An electronics cabinet hangs behind a hydraulic tank on four rubber mounts. Two of these pieces, one on each side of the tank, carry the mounts. At 30 machines a year that is 60 pieces.

Datum: midway between the two mounts, on the plane they stand on; x points away from the tank.

- Mounts at x = ±55, each 40 mm in diameter with an M8 stud 10 mm long.
- The tank's side is flat 4.8 mm steel, parallel to x and 20 mm beside the line of the mounts. It ends at x = -139 and runs more than 300 mm on from there.
- The cabinet weighs about 60 kg; half of it rests on each piece, at 3 g.
- The engine shakes the tank all day.

This is a short cantilever, and solid square bar is the least work: saw it, drill two holes, weld it on. The mounts choose the section. They are 40 mm across and stand 20 mm from the tank's side, so a 40 mm bar touches the tank and carries each mount over its full foot.

At 350 mm long, the bar runs from 5 mm past the outer mount to 131 mm along the tank. That length spreads the weld over the thin tank wall. Half the cabinet at 3 g is 0.88 kN, on average 139 mm from the tank's edge. This gives 123 N m and only 12 MPa, and the bar sags by about 0.02 mm, so the rubber mounts do the moving. S235 is plenty. The M8 threads are 14 mm deep for the 10 mm studs.

The model, in FreeCAD:

```python
"""Cabinet bearer."""

import math
import FreeCAD as App
import Part
from FreeCAD import Vector


def tan(a):
    return math.tan(math.radians(a))


T5 = 4.76
SIDES = (-1, 1)  # left, right
PITCH = {3: 0.5, 5: 0.8, 6: 1, 8: 1.25, 10: 1.5, 12: 1.75, 16: 2, 20: 2.5, 24: 3}
RUN_OUT = 3  # pitches of drilled hole under a blind thread
OIL_TANK = (310, 690, 800)
CABINET_MOUNT = (40, 30)
BEARER = (350, 40)
CABINET_FEET = (110, OIL_TANK[1] + 2 * T5 + BEARER[1])


def tapped_holes(shape, d, depth, places):
    """Holes that end in the drill's point; a tapped one runs on at its core size."""
    core, end = tap_drill(d), depth + RUN_OUT * PITCH[d]
    section = [(0, 0), (d / 2, 0), (d / 2, -depth), (core / 2, -depth), (core / 2, -end), (0, -end - core / 2 / tan(59)), (0, 0)]
    profile = Part.Face(Part.makePolygon([Vector(r, 0, z) for r, z in section]))
    tool = profile.revolve(Vector(0, 0, 0), Vector(0, 0, 1), 360)
    return shape.cut([tool.translated(at) for at in places])


def tap_drill(d):
    return {8: 6.8, 12: 10.2}.get(d, d - PITCH[d])


length, side = BEARER
tip = CABINET_FEET[0] / 2 + CABINET_MOUNT[0] / 2 + 5
bearer = Part.makeBox(length, side, side, Vector(tip - length, -side / 2, -side))
bearer = tapped_holes(bearer, 8, 14, [Vector(x * CABINET_FEET[0] / 2, 0, 0) for x in SIDES])

result = bearer
Part.show(result)
```
